The base is the lower housing of a ceiling-hung SCARA robot, 500 a year for dry halls; measured from the shoulder axis (x sideways, y rearward) and its lower face, it hangs from a pedestal at 166 mm by four M8 screws at x ±76, y −15 and 145, and two 6 mm dowels at x ±76, y 65. The shoulder drive enters from below: a 96 mm round body, a 115 mm flange with twelve M4 screws on a 105 mm circle, and a 60 mm square motor that reaches the pedestal. A connector plate closes the rear at y 155, centred 79 mm up, with M4 screws at ±51 across and 0 and ±60 in height; its fittings fill 86 × 117 mm, two earth terminals must be reachable behind it, and two M10 stop screws in the lower face at x ±55, y 85 take 12 kN sideways in a crash.

The base has to join a round drive, a flat rear and a wide flange in one stiff housing. At 500 a year that is a sand casting in A356, with 6 mm walls and 1° of draft.

Its room opens upward at the joint face and narrows toward the floor, so the inside draws straight out. A ring 26 mm high at the bottom is bored to 96 mm and holds the drive's body; the M4 threads sit in its lower face, 12 mm deep.

The stop screws get bosses 26 mm across that rise inside the room to 31 mm above the lower face, which leaves 22.5 mm of M10 thread. The flange is 12 mm thick, and 18 mm scallops in the sides make way for the M8 heads beneath it.

The rear window is 92 × 120 mm, clear of all fittings. Behind it stands a cast pad with two M4 earth threads, 19 mm inside the rear face. A 4 mm slot at the front of the joint lets a lever part the dowelled castings.

CAD program (CadQuery, mm):

```python
"""Base. Its lower face lies at z = 12, for heights count from the top of the arm's inner link. The cut edges round its bottom and its rear face are broken by 0.5 mm on the mill; they are drawn square"""

import math
import cadquery as cq

JOINT_GAP = 12  # from the inner link up to the base and to the outer link
PITCH = {4: 0.7, 10: 1.5}  # ISO metric threads
CLEAR = {8: 9}  # ISO 273 medium
TIGHT = 0.02  # a hole that holds a dowel is so much smaller
LEAD_IN = 0.5
WALL = 6  # of the castings
CAST_FILLET = 3
STOCK = 3  # on the machined faces of a casting
DRAFT = 1  # of the walls, outside and inside
POCKET_DRAFT = 2
BASE_HALF = 68.5  # half the width, at the joint face
BASE_NOSE_Y = 3  # centre of the round front
BASE_REAR = 155
BASE_TOP = 178
BASE_FLOOR = 8
BARREL_D = 115  # the round housing of the shoulder drive, at its lower end
BARREL_SEAT = 26  # height of the ring that carries the drive
SKIRT_Y = 33  # where the slanted edge of the skirt meets the bottom
SKIRT_ANGLE, SKIRT_EDGE = 49, 3
FLANGE_HALF = 83
FLANGE_FRONT = -26
FLANGE_REAR = 163
FLANGE_T = 12
FLANGE_CORNER = 7
FLANGE_BOLTS = [(s * 76, y) for y in (-15, 145) for s in (1, -1)]
BOLT_ROOM_D = 18  # the scallops in the sides, under the heads of those bolts
FLANGE_DOWELS = [(s * 76, 65) for s in (1, -1)]
DOWEL_D = 6
PRY_SLOT = (62, 4, 3)  # width, height, depth
WINDOW = (92, 120, 8)  # behind the connector plate: width, height, corner
WINDOW_Z = 91
STOP_RADIUS, STOP_ANGLE = 101, 147  # the shoulder's stop screws, from straight ahead
STOP_SCREW = 10
STOP_THREAD = 22.5
STOP_BOSS = (26, 31)  # the casting round those screws: diameter, depth
EARTH_PAD, EARTH_PAD_X, EARTH_PAD_TOP = (36, 19, 5), -49, 61  # it stands on the floor behind the window: width, depth, corner
EARTH_PAD_DEPTH, BASE_EARTHS = 19, [(39, -52), (39, -38)]  # its bare face and its two screws, as seen in the window

# the shoulder drive
HOUSING_D = 96
DRIVE_FLANGE_PCD = 105
DRIVE_FLANGE_SCREWS = 12
REAR_SCREWS = [(u, v) for u in (-51, 51) for v in (-60, 0, 60)]


def tan(degrees):
    return math.tan(math.radians(degrees))


def polar(radius, degrees, centre=(0, 0)):
    return centre[0] + radius * math.cos(math.radians(degrees)), centre[1] + radius * math.sin(math.radians(degrees))


def circle_of(pcd, count, first=0):
    return [polar(pcd / 2, first + k * 360 / count) for k in range(count)]


def above(z):
    return cq.Plane(origin=(0, 0, z), xDir=(1, 0, 0), normal=(0, 0, 1))


def drilled(plane, spots, d, depth):
    """Tools for like holes; depth runs along the plane's normal."""
    return cq.Workplane(plane).pushPoints(spots).circle(d / 2).extrude(depth)


def tapped(plane, spots, m, depth):
    """Blind threads with their core holes."""
    core = depth + math.copysign(2 * PITCH[m], depth)
    return drilled(plane, spots, m, depth).union(drilled(plane, spots, m - PITCH[m], core))


def drafted(outline, z0, z1):
    """A body that narrows from its outline at z0 toward z1."""
    return cq.Workplane(above(z0)).placeSketch(outline).extrude(z1 - z0, taper=DRAFT)


def cone(radius, z0, z1, angle, centre=(0, 0)):
    """A round body that narrows upward from z0; with a negative angle it widens."""
    top = radius - (z1 - z0) * tan(angle)
    return cq.Workplane(obj=cq.Solid.makeCone(radius, top, z1 - z0, cq.Vector(*centre, z0), cq.Vector(0, 0, 1)))


REAR_FACE = cq.Plane(origin=(0, BASE_REAR, WINDOW_Z), xDir=(-1, 0, 0), normal=(0, 1, 0))
EARTH_FACE = cq.Plane(origin=(0, BASE_REAR - EARTH_PAD_DEPTH, WINDOW_Z), xDir=(-1, 0, 0), normal=(0, 1, 0))
SKIRT_PLANE = cq.Plane(origin=(0, SKIRT_Y, JOINT_GAP), xDir=(1, 0, 0), normal=(0, tan(SKIRT_ANGLE), 1))
FLANGE_UNDER = BASE_TOP - FLANGE_T
STOPS = [polar(STOP_RADIUS, s * STOP_ANGLE - 90) for s in (1, -1)]


def wedge(half, rear, corner):
    """A round front with straight flanks that run to a square rear."""
    return (
        cq.Sketch()
        .arc((-half, BASE_NOSE_Y), (0, BASE_NOSE_Y - half), (half, BASE_NOSE_Y))
        .segment((half, rear))
        .segment((-half, rear))
        .close()
        .assemble()
        .vertices(">Y")
        .fillet(corner)
    )


def flange_outline():
    rise = FLANGE_FRONT - BASE_NOSE_Y
    x, y = polar(BASE_HALF, math.degrees(math.atan2(rise, FLANGE_HALF) - math.acos(BASE_HALF / math.hypot(rise, FLANGE_HALF))), (0, BASE_NOSE_Y))
    return (
        cq.Sketch()
        .arc((-x, y), (0, BASE_NOSE_Y - BASE_HALF), (x, y))
        .segment((FLANGE_HALF, FLANGE_FRONT))
        .segment((FLANGE_HALF, FLANGE_REAR))
        .segment((-FLANGE_HALF, FLANGE_REAR))
        .segment((-FLANGE_HALF, FLANGE_FRONT))
        .close()
        .assemble()
        .vertices(">X or <X")
        .fillet(FLANGE_CORNER)
    )


def below_skirt(inset=0):
    """All that lies in front of and below the slanted skirt."""
    return cq.Workplane(SKIRT_PLANE).workplane(offset=inset).rect(500, 500).extrude(-200)


def base_skin():
    """The outside of the base."""
    rear = BASE_REAR + STOCK + (BASE_TOP - JOINT_GAP) * tan(DRAFT)
    return (
        drafted(wedge(BASE_HALF, rear, FLANGE_CORNER), BASE_TOP, JOINT_GAP)
        .cut(below_skirt())
        .faces(cq.selectors.ParallelDirSelector(SKIRT_PLANE.zDir))
        .edges()
        .filter(lambda edge: edge.Center().z > JOINT_GAP + 1)
        .fillet(SKIRT_EDGE)
        .cut(drilled(above(JOINT_GAP), FLANGE_BOLTS, BOLT_ROOM_D, BASE_TOP))
        .union(cone(BARREL_D / 2, JOINT_GAP, FLANGE_UNDER, -DRAFT))
        .cut(cq.Workplane(REAR_FACE).rect(400, 400).extrude(50))
        .union(drafted(flange_outline(), BASE_TOP, FLANGE_UNDER))
    )


def base_room():
    floor, seat = JOINT_GAP + BASE_FLOOR, JOINT_GAP + BARREL_SEAT
    width, depth, corner = EARTH_PAD
    pad = (
        cq.Sketch()
        .push([(EARTH_PAD_X, BASE_REAR - EARTH_PAD_DEPTH + STOCK - depth / 2)])
        .rect(width, depth)
        .reset()
        .vertices()
        .fillet(corner)
    )
    room = (
        drafted(wedge(BASE_HALF - WALL, BASE_REAR - WALL, 2 * CAST_FILLET), BASE_TOP, floor)
        .faces("<Z")
        .edges()
        .fillet(CAST_FILLET)
        .cut(below_skirt(WALL))
        .cut(cone((BARREL_D + 1) / 2, JOINT_GAP, seat, DRAFT))
    )
    for spot in STOPS:
        boss = cone(STOP_BOSS[0] / 2, JOINT_GAP, JOINT_GAP + STOP_BOSS[1], POCKET_DRAFT, spot)
        room = room.cut(boss.faces(">Z").edges().fillet(CAST_FILLET))
    return (
        room
        .cut(drafted(pad, JOINT_GAP, EARTH_PAD_TOP).faces(">Z").edges().fillet(2))
        .union(cone(BARREL_D / 2 - WALL, seat, FLANGE_UNDER, -DRAFT))
    )


base = base_skin().cut(base_room())

# seat of the shoulder drive
base = base.cut(drilled(above(JOINT_GAP), [(0, 0)], HOUSING_D, BARREL_SEAT))
base = base.cut(cone(HOUSING_D / 2 + LEAD_IN, JOINT_GAP, JOINT_GAP + LEAD_IN, 45))

window = cq.Sketch().rect(WINDOW[0], WINDOW[1]).vertices().fillet(WINDOW[2])
base = base.cut(cq.Workplane(REAR_FACE).placeSketch(window).extrude(-EARTH_PAD_DEPTH))

# pry slot in the joint face
pry_slot = (
    cq.Workplane(above(BASE_TOP))
    .center(0, -BASE_HALF)
    .rect(PRY_SLOT[0], BASE_HALF)
    .extrude(-PRY_SLOT[1])
    .cut(drilled(above(BASE_TOP), [(0, BASE_NOSE_Y)], 2 * (BASE_HALF - PRY_SLOT[2]), -PRY_SLOT[1]))
)
base = base.cut(pry_slot)

drive_screws = circle_of(DRIVE_FLANGE_PCD, DRIVE_FLANGE_SCREWS, 180 / DRIVE_FLANGE_SCREWS)  # they leave both sides of the flange free for its zero marks
base = (
    base
    .cut(drilled(above(BASE_TOP), FLANGE_BOLTS, CLEAR[8], -FLANGE_T))
    .cut(drilled(above(BASE_TOP), FLANGE_DOWELS, DOWEL_D - TIGHT, -FLANGE_T))
    .cut(tapped(above(JOINT_GAP), drive_screws, 4, 12))
    .cut(tapped(above(JOINT_GAP), STOPS, STOP_SCREW, STOP_THREAD))
    .cut(drilled(REAR_FACE, REAR_SCREWS, 4, -(WALL + 6)))
    .cut(tapped(EARTH_FACE, BASE_EARTHS, 4, -8.5))
)

result = base
```
